Job: the fixed stop on a robot's upper arm that ends the elbow's swing both ways. 300 a year.

Datum is the elbow's axis, with x down the arm. The arm offers a flat seat with two M6 threads, 13 mm deep, at x = 108, y = ±12. Two lugs on the elbow swing past, one for each end of travel. They must come to rest parallel to, and 8 mm away from, the lines at 14° to each side of x. A rubber pad of 24 × 14 × 8 mm, centred 109.5 mm from the axis, fills each gap and is fixed to your part.

The elbow's round body turns inside a radius of 90 mm, and its flat side passes 36 mm above the seat. The motor can push with 412 N m, and swing the elbow at 148° a second with 6 kg at the tool flange, up to 774 mm from the axis. The block is exposed to the booth's powder.

The lugs arrive along arcs, so the block is a sector whose flanks are radial, 14° to each side. Each lug then meets its pad squarely; a rectangular block would be struck on an edge.

It runs from a straight inner edge at 94 mm, clear of the elbow's body, to an arc at 122 mm. That gives a flank 25 mm long for the 24 mm pad. The height of 16 mm covers the pad's 14 and leaves 20 mm below the passing elbow.

The push is 412 / 0.1095 = 3,760 N. If friction gave way, two M6 screws would share it at 3,760 / (2 × 20.1) = 94 MPa. Their heads sink 7 mm, with 9 mm of metal below. Mild steel flat bar, milled and painted, is enough.

A hit at full speed is harder. The 6 kg alone arrive at 2.0 m/s, with 12 J. If the pad stops them within 4 mm, as an even spring, while the motor pushes on, the block takes 2 × 12 / 0.004 + 2 × 3,760 = 13,500 N, or 336 MPa in the screws. They must therefore be of class 12.9, which yields in shear near 620 MPa. The forearm's own mass and the motor's rotor, geared 121 to 1, add to the hit, and the pad's 4 mm is assumed. Both masses have still to be counted, and the pad's squeeze measured, before the stop is relied on.

The part in OpenSCAD (millimetres):

```openscad
// Stop block.

$fn = 96;

CLEARANCE = 6.6;  // M6
COUNTERBORE = 11;
COUNTERBORE_DEPTH = 7;
J3_STOP_R = 108;
STOP_HALF = 14;
STOP_L = 28;
STOP_H = 16;
STOP_PITCH = 24;
ARC_STEPS = 48;
eps = 0.01;

STOP_HOLES = [[J3_STOP_R, -STOP_PITCH / 2], [J3_STOP_R, STOP_PITCH / 2]];

function polar(r, angle) = [r * cos(angle), r * sin(angle)];

// The stop block's sector, with a flat inner side.
module stop_outline() {
    inner = J3_STOP_R - STOP_L / 2;
    outer = J3_STOP_R + STOP_L / 2;
    corner = inner * tan(STOP_HALF);
    polygon(concat(
        [for (i = [0 : ARC_STEPS]) polar(outer, STOP_HALF * (2 * i / ARC_STEPS - 1))],
        [[inner, corner], [inner, -corner]]
    ));
}

// A counterbored clearance hole, down from the top face.
module screw_hole() {
    translate([0, 0, -eps])
        cylinder(d = CLEARANCE, h = STOP_H + 2 * eps);
    translate([0, 0, STOP_H - COUNTERBORE_DEPTH])
        cylinder(d = COUNTERBORE, h = COUNTERBORE_DEPTH + eps);
}

difference() {
    linear_extrude(height = STOP_H)
        stop_outline();
    for (p = STOP_HOLES)
        translate(p)
            screw_hole();
}
```
